- The piston rod of a cylinder that swings the last section of a demolition arm.
- Datum: the base pin's axis. The far pin lies 470 mm away with the cylinder shut and 785 mm with it open.
- Piston: 30 mm long, for a 63.5 mm bore, with an M24 x 1.5 thread. When shut, it rests against a face 53 mm from the datum. An O-ring of 21.5 x 2 mm seals the thread at the piston's outer end.
- Gland: its outer face is 442 mm from the datum. Its seals are chosen to suit the rod.
- Eye: welded on, with a flat 23 mm short of the far pin.
- Pressure: 19 MPa at most, on either side of the piston.
- Grit and wet concrete settle on it.
- 60 a year.

Pushing, the rod carries 3,167 mm² × 19 MPa = 60 kN. At 34 mm diameter, taken as a plain bar over all 785 mm, it would buckle at about 216 kN, a factor of 3.6.

It is turned from C45, ground, and hard-chromed after the eye is welded on, so the heat can't spoil the chrome that the seals run on.

The M24 end has a shoulder for the piston and a 21.6 mm relief that takes the O-ring. That neck is the weakest section in pull: 43 kN / 366 mm² = 117 MPa.

The rod is 393 mm long and stands only 5 mm out of the gland when shut. The weld bevel is therefore 5 mm, so that it never enters the wiper. The ring of weld has 455 mm² and bears 94 MPa in pull.

The part in build123d (millimetres):

```python
"""Stick rod, along Z toward the far pin. z = 0 is the piston's inner face, 53 mm from the base pin's axis with the cylinder shut."""

from collections import namedtuple
from build123d import *

BIG, SMALL = 30, 25  # pin diameters
EYE_FLAT = {BIG: 23, SMALL: 20}
Size = namedtuple("Size", "name tube bore rod pin gland piston neck piston_l gland_ring piston_ring")
MEDIUM = Size("medium", 73.025, 63.5, 34, BIG, 67, 24, 28, 30, 59, 21.5)
Ram = namedtuple("Ram", "name size stroke shut")
STICK_RAM = Ram("Stick", MEDIUM, 315, 470)
CAP_L = 22
CAP_SPIGOT = 3
GLAND_L = 44
GLAND_RIM = 6


def section(*points):
    """The half section of a round piece from (diameter, z) or (diameter, z, chamfer)."""
    spots, out = [Vector(p[0] / 2, 0, p[1]) for p in points], []
    for i, (point, spot) in enumerate(zip(points, spots)):
        neighbours = (spots[i - 1], spots[(i + 1) % len(spots)])
        out += [spot + (n - spot).normalized() * point[2] for n in neighbours] if len(point) == 3 else [spot]
    return Face(Wire.make_polygon(out))


def floor_of(size):
    return size.neck + CAP_L + CAP_SPIGOT


def barrel_length(ram):
    return CAP_SPIGOT + ram.size.piston_l + ram.stroke + GLAND_L - GLAND_RIM


def rod_length(ram):
    return ram.shut - floor_of(ram.size) - EYE_FLAT[ram.size.pin]


ram = STICK_RAM

size, top = ram.size, rod_length(ram)
shoulder, relief, bevel = size.piston_l, size.piston - 2.4, min(size.rod // 3, top + CAP_SPIGOT - barrel_length(ram) - GLAND_RIM)
with BuildPart() as p:
    revolve(section((0, 1), (size.piston, 1, 1), (size.piston, shoulder - 3), (relief, shoulder - 3), (relief, shoulder), (size.rod, shoulder, 1),
                    (size.rod, top, bevel), (0, top)), Axis.Z)

result = p.part
```
